Design the ring at the end of a child's prosthetic forearm in which the hand turns. Z runs from the land on the forearm's end (Ø39, 0.3 mm proud of the Ø44.4 rim) toward the hand, whose Ø39 face stands at Z 19.2.

The hand's spigot has a Ø25 flange from Z 5 to 8 and a Ø19.93 journal beyond it; the flange must keep the hand on. Three M3 screws come from the forearm on a 33 mm circle at 60°, 174° and 306°, and reach Z 5. The forearm's Ø25.4 pilot enters the ring to Z 1.6; its key at 240°, 22 mm wide and 11.6 to 15.45 mm from the axis, reaches Z 2.2 and shuts the brake in. At 240° a brake shoe and its leaf spring, 22 × 8 mm and centred on Z 6.5, lie between the flange and a flat 15.75 mm from the axis; an M3 set screw presses them and is adjusted from outside. A lug on the hand, 20° wide, 13.8 to 17.2 mm from the axis and reaching back to Z 14.7, must stop 90° either side of 270°.

Loads: 10 N held 70 mm ahead, 0.6 N m of twist. Wet use, 200 a year.

Bearing, brake housing and stop all fit in one PA12 print, 18 mm long and tapered from Ø44.6 to Ø39.4 to carry the forearm's line into the hand.

The spigot runs in a Ø20 bore, printed small and reamed, so its play is only 0.07 mm. A collar carries the bore on to Z 18.9, 0.3 mm short of the hand, because 10 N at 70 mm tilts the spigot and length is what resists it. A shoulder at Z 8.3 catches the flange with 0.3 mm to spare.

The lug runs in a groove of 200°, which is its own 20° plus the half turn. The brake's room is open toward the forearm, so shoe and leaf drop in from behind. Its set screw and the three mounting screws get heat-set inserts, since threads in nylon wear when they are adjusted. Two arc-shaped pockets between the mounting screws save weight. Outside are 24 shallow grooves.

The model, in build123d:

```python
"""Wrist ring."""

import math
from build123d import *

FOREARM = 190
WRIST_RANGE = 90
RING_BACK, RING_BACK_D, RING_FRONT_D, RIBS, RIB_GROOVE, RIB_BAND = 172, 44.6, 39.4, 24, (1.2, 0.3), 1.6
WRIST_GAP = 1.2
RING_BORE_D, RING_COLLAR_D, RING_PCD, RING_ANGLES, RING_POCKET = 20, 25, 33, (60, 174, 306), (4.2, 12.5)
SPIGOT_FLANGE_D = 25
SPIGOT_FLANGE = 3
SPIGOT_BACK = 177
BRAKE_ANGLE = 240
BRAKE_Z = 6.5
BRAKE_LENGTH = 22
BRAKE_WIDTH = 8
SHOE_BACK = 14.1
SHOE_RIDGE = 0.75
SHOE_PADS = (42, 54)
LEAF_T = 0.6
LEAF_BENT = 0.5
BRAKE_SEAT = 20.6
WRIST_LUG_R, WRIST_LUG, WRIST_LUG_SWEEP, WRIST_LUG_REACH = 13.8, 3.4, 20, 3.3  # the palm's stop lug runs in an arc of the ring
LEAD = 0.3  # chamfer at the mouth of a seat
PLAY = 0.3  # room at a printed face, more than its tolerance of 0.25


def polar(radius, angle):
    return radius * math.cos(math.radians(angle)), radius * math.sin(math.radians(angle))


def at(frame, *point):
    return (frame * Pos(*point)).position


def way(frame, *direction):
    return (at(frame, *direction) - frame.position).normalized()


def facing(origin, z_dir, x_dir=None):
    return Plane(origin, x_dir=x_dir, z_dir=z_dir).location


def rod(start, end, d, mode=Mode.ADD):
    """A cylinder from one point to another, on the part being built."""
    start, end = Vector(start), Vector(end)
    add(Solid.make_cylinder(d / 2, (end - start).length, Plane(start, z_dir=end - start)), mode=mode)


def bore(start, end, d):
    rod(start, end, d, Mode.SUBTRACT)


def seat(mouth, end, d, stock=0):
    """A bore with a lead-in at its mouth; stock is left a side in the print, for the reamer."""
    r, along = d / 2, Vector(end) - Vector(mouth)
    profile = [(0, -LEAD), (r + 2 * LEAD, -LEAD), (r - stock, LEAD + stock), (r - stock, along.length), (0, along.length)]
    add(facing(mouth, along) * turned(profile), mode=Mode.SUBTRACT)


def turned(profile):
    """A solid of revolution about Z, from (radius, z) corners."""
    with BuildPart() as part:
        with BuildSketch(Plane.XZ):
            Polygon(*profile, align=None)
        revolve(axis=Axis.Z)
    return part.part


def arc_slot(radius, first, sweep, width, depth):
    """A round-ended groove about Z, from z = 0 up."""
    with BuildPart() as groove:
        with BuildSketch():
            SlotArc(Edge.make_circle(radius, start_angle=first, end_angle=first + sweep), width)
        extrude(amount=depth, dir=(0, 0, 1))
    return groove.part


def wrap(radius, thickness, low, top, first, sweep):
    """A strip rolled about Z."""
    with BuildPart() as strip:
        with BuildSketch(Plane.XZ.rotated((0, 0, first))):
            Polygon((radius, low), (radius + thickness, low), (radius + thickness, top), (radius, top), align=None)
        revolve(axis=Axis.Z, revolution_arc=sweep)
    return strip.part


RING_SCREWS = [polar(RING_PCD / 2, angle) for angle in RING_ANGLES]  # a long straight driver reaches them through the forearm
BRAKE = Rot(0, 0, BRAKE_ANGLE) * Pos(0, 0, BRAKE_Z)  # in the wrist ring, with X outward along the set screw
SHOE_TOE = polar(SPIGOT_FLANGE_D / 2, SHOE_PADS[1])[0]
LEAF_X = SHOE_BACK + SHOE_RIDGE - LEAF_BENT
BRAKE_ROOM = SHOE_BACK + SHOE_RIDGE + LEAF_T + PLAY
stock = 0

length, collar = FOREARM - RING_BACK, FOREARM + WRIST_GAP - PLAY - RING_BACK
back, front, shoulder = RING_BACK_D / 2, RING_FRONT_D / 2, SPIGOT_BACK + SPIGOT_FLANGE + PLAY - RING_BACK
inside, recess = RING_BORE_D / 2, SPIGOT_FLANGE_D / 2 + 0.4
width, depth = RIB_GROOVE
with BuildPart() as ring:
    add(turned([(recess + 0.4, 0), (back - 0.4, 0), (back, 0.4), (front, length - 0.5), (front - 0.5, length), (RING_COLLAR_D / 2, length),
                (RING_COLLAR_D / 2, collar), (inside - stock, collar), (inside - stock, shoulder + 0.6 + stock), (inside + 0.6, shoulder),
                (recess, shoulder), (recess, 0.4)]))
    flank = Pos(back, 0, 0.4) * Rot(0, -math.degrees(math.atan2(back - front, length - 0.9)), 0)
    with BuildSketch(Plane(flank).offset(RIB_BAND)) as groove:
        Polygon((-depth, 0), (depth, -width), (depth, width), align=None)
    cutter = extrude(amount=length + 1, dir=way(flank, 0, 0, 1), mode=Mode.PRIVATE)
    with PolarLocations(0, RIBS):
        add(cutter, mode=Mode.SUBTRACT)
    # M3 heat-set inserts, and pockets between them
    for x, y in RING_SCREWS:
        seat((x, y, 0), (x, y, 4), 4)
        bore((x, y, 0), (x, y, 6), 3.2)
    for first in (RING_ANGLES[0] + 20, RING_ANGLES[2] + 20):
        sweep = RING_ANGLES[1] - RING_ANGLES[0] - 40
        add(arc_slot(RING_PCD / 2 - 0.2, first, sweep, *RING_POCKET), mode=Mode.SUBTRACT)
        add(wrap(inside + 2, 3, shoulder + 2, RING_POCKET[1] - 0.2, first - 2, sweep + 4), mode=Mode.SUBTRACT)
    # The brake's room, and the M3 heat-set insert of its screw
    half = BRAKE_LENGTH / 2 + 0.2
    with BuildSketch(Plane(BRAKE).offset(-BRAKE_Z)):
        Polygon((SHOE_TOE - PLAY, -half), (BRAKE_ROOM, -half), (BRAKE_ROOM, half), (SHOE_TOE - PLAY, half), align=None)
        Circle(SPIGOT_FLANGE_D / 2 - 2 * PLAY, mode=Mode.SUBTRACT)
    extrude(amount=BRAKE_Z + BRAKE_WIDTH / 2 + PLAY, mode=Mode.SUBTRACT)
    bore(at(BRAKE, BRAKE_SEAT, 0, 0), at(BRAKE, back + 1, 0, 0), 5)
    seat(at(BRAKE, BRAKE_SEAT, 0, 0), at(BRAKE, BRAKE_SEAT - 4, 0, 0), 4)
    bore(at(BRAKE, BRAKE_SEAT, 0, 0), at(BRAKE, LEAF_X, 0, 0), 3.4)
    # The arc of the stop lug
    arc = (270 - WRIST_RANGE - WRIST_LUG_SWEEP / 2, 2 * WRIST_RANGE + WRIST_LUG_SWEEP)
    add(wrap(WRIST_LUG_R - 0.4, WRIST_LUG + 0.8, length - WRIST_LUG_REACH - 0.7, length + 1, *arc), mode=Mode.SUBTRACT)

result = ring.part
```
